Right wall of a desk, in rooms at 35 to 65 % humidity; 24 a year. In mm, y runs back from the front and z up from the floor. It stands on a base at z 232, carries a top at 1,194, and ends at y 580, flush with a 6 mm back. Dowels join it to the base at y 96, 288 and 480, and to the top at y 336, 432 and 528; two 3 x 25 wood screws through the back enter it at z 743 and 803. Trim covers its front edge with a 13 mm lip; the trim's face runs up at y 0, round a 283 radius about (283, 801), then up at y 283. At the top of the curve the lip runs on back to y 308, at z 1,071 to 1,084. These end 6 mm beyond the inner face: two 34 mm frames, tops at z 428 and 613; a 33 mm rail, y 25 to 100, and an 18 mm plywood bed entering from behind, tops at 782; an 18 mm plywood shelf, top at 1,102; two 23 mm leg horns, centred on y 36.5 and 537.5, tops at 382. The rail presses down with 420 N.

Across its 567 mm of depth a solid board would swell by several millimetres, and the frames would hold it fast. I use 18 mm walnut-faced plywood, varnished, and cut the outline and all housings on a router from the inner face.

The housings are 6 mm deep and leave 12. Those for solid wood are 0.2 mm wider than the piece. Those for bed and shelf are 18.8, for the thickest sheet sold as 18. Both run out at the rear edge, so the bed can slide in. The rail bears on about 75 x 6 mm, so 420 N gives 0.9 MPa.

The front edge follows the trim 13 mm behind its face, with a 270 radius round the same centre. A notch at the top of the curve takes the end of the lip. A rebate 12 mm wide takes the back. Three 8 mm dowel holes in the bottom edge and three in the top locate base and top.

CAD program (OpenSCAD, mm):

```openscad
/*
Right side. Inner face at z = 0; x runs back from the desk's front and y up from the floor. Hand is 1 on the right, -1 on the left.
*/

$fn = 96;
eps = 0.01;

OUT_X = 553;
OPEN_X = 503;
DEPTH = 580;
LEG_H = 207;
LEG_TOP = 46;
HORN_L = 175;  // each leg runs on up through the base, in a housing of the side
HORN_T = LEG_TOP / 2;
BAND = 25;
STRIP_W = OUT_X - OPEN_X;
STRIP_T = 25;
STRIP_LIP = 13;
PANEL_T = 18;
BACK_T = 6;
HOUSING = 6;
BACK_LAP = 12;
DRAWER_H = 162;
RAIL_T = 23;
LOW_RAIL_T = 11;
RAIL_STEP = 11;
FRONT_LIP = 10;
CASE_Z = LEG_H + BAND;
TOP_Z = 1194;
LEVELS = [for (k = [2, 1, 0]) CASE_Z + LOW_RAIL_T + k * (DRAWER_H + RAIL_T)];  // the long drawers run on these
WAIST_Z = LEVELS[0] + DRAWER_H;
DESK_Z = WAIST_Z + BAND;
BED_Z = DESK_Z - PANEL_T;
FRAME_T = RAIL_T + RAIL_STEP;
BACK_Y = DEPTH - BACK_T;
LEG_YS = [STRIP_W / 2, BACK_Y - STRIP_W / 2];
HORN_YS = [LEG_YS[0] + HORN_T / 2, LEG_YS[1] - HORN_T / 2];
WAIST_W = 90;
KICKER_T = 15;  // the rail hangs 15 below the bed's underside
WAIST_T = PANEL_T + KICKER_T;
FIT = 0.2;
ROOM = 1.5;  // where wood swells or sags, or many pieces set the gap
CORNER = 3.5;
OVER = 8;  // an open cut runs this far past the edge
PILOT = 0.7;  // of a wood screw's diameter
DOWEL_D = 8;
DOWEL_L = 30;
CHEEK_R = 283;
PIVOT_Y = CHEEK_R;
PIVOT_Z = DESK_Z + 1;
CROWN_Z = PIVOT_Z + CHEEK_R;
BED_Y = FRONT_LIP + WAIST_W + ROOM;

function band(middle, width) = [middle - width / 2, middle + width / 2];

// The width of a groove that takes the thickest sheet of EN 315.
function ply(thickness) = ceil(10.3 * thickness + 2) / 10;

function arc(centre, radius, from, to, steps) =
    [for (i = [0:steps]) let (a = from + (to - from) * i / steps) centre + radius * [cos(a), sin(a)]];

// Each housing is [x0, x1, y0, y1].
FRAME_HOUSINGS = concat(
    [for (z = [LEVELS[0], LEVELS[1]]) [STRIP_T - OVER, DEPTH + OVER, z - FRAME_T, z + FIT]],
    [[STRIP_T - OVER, BED_Y + CORNER, BED_Z - WAIST_T, BED_Z + FIT]]
);
PANEL_HOUSINGS = [
    for (p = [[BED_Y - OVER, BED_Z - PANEL_T], [PIVOT_Y + STRIP_T, CROWN_Z]])
        [p[0] - OVER, DEPTH + OVER, p[1], p[1] + ply(PANEL_T)]
];
HORN_HOUSINGS = [
    for (y = HORN_YS)
        concat(band(y, HORN_T + FIT), [CASE_Z - OVER, LEG_H + HORN_L + CORNER])
];
SIDE_REBATE = [[BACK_Y, DEPTH + OVER, CASE_Z - OVER, TOP_Z + OVER]];
BASE_DOWELS = [96, 288, 480];
TOP_DOWELS = [336, 432, 528];
SIDE_SCREW_ZS = band(BED_Z - PANEL_T / 2, 60);  // the back's screws, astride the bed, so that the back holds the bed home

hand = 1;

r = CHEEK_R - STRIP_LIP;
neck = PIVOT_Y + STRIP_T;
dowel_depth = DOWEL_L / 2 + 1;

// Rectangles with routed corners.
module sink(rects, depth) {
    for (b = rects)
        translate([0, 0, -eps])
            linear_extrude(height = depth + eps)
                hull()
                    for (x = [b[0] + CORNER, b[1] - CORNER], y = [b[2] + CORNER, b[3] - CORNER])
                        translate([x, y])
                            circle(r = CORNER);
}

module outline() {
    polygon(concat(
        [
            [STRIP_LIP, CASE_Z],
            [DEPTH, CASE_Z],
            [DEPTH, TOP_Z],
            [PIVOT_Y + STRIP_LIP, TOP_Z],
            [PIVOT_Y + STRIP_LIP, CROWN_Z]
        ],
        arc([neck - CORNER, CROWN_Z - CORNER], CORNER, 90, 0, 24),
        arc([neck - CORNER, PIVOT_Z + r + CORNER], CORNER, 0, -90, 24),
        arc([PIVOT_Y, PIVOT_Z], r, 90, 180, 120)
    ));
}

module side() {
    difference() {
        linear_extrude(height = PANEL_T)
            outline();

        sink(concat(FRAME_HOUSINGS, PANEL_HOUSINGS, HORN_HOUSINGS), HOUSING);
        sink(SIDE_REBATE, BACK_LAP);

        // the upper panel's housing opens into the notch at the neck
        translate([neck - OVER + CORNER - eps, CROWN_Z - eps, -eps])
            cube([OVER - 2 * CORNER + 2 * eps, 2 * eps, HOUSING + eps]);

        for (y = BASE_DOWELS)
            translate([y, CASE_Z - eps, PANEL_T / 2])
                rotate([-90, 0, 0])
                    cylinder(d = DOWEL_D, h = dowel_depth + eps);
        for (y = TOP_DOWELS)
            translate([y, TOP_Z - dowel_depth, PANEL_T / 2])
                rotate([-90, 0, 0])
                    cylinder(d = DOWEL_D, h = dowel_depth + eps);

        for (z = SIDE_SCREW_ZS)
            translate([BACK_Y - 20, z, BACK_LAP / 2])
                rotate([0, 90, 0])
                    cylinder(d = PILOT * 3, h = 20 + eps);
    }
}

mirror([0, 0, hand < 0 ? 1 : 0])
    side();
```
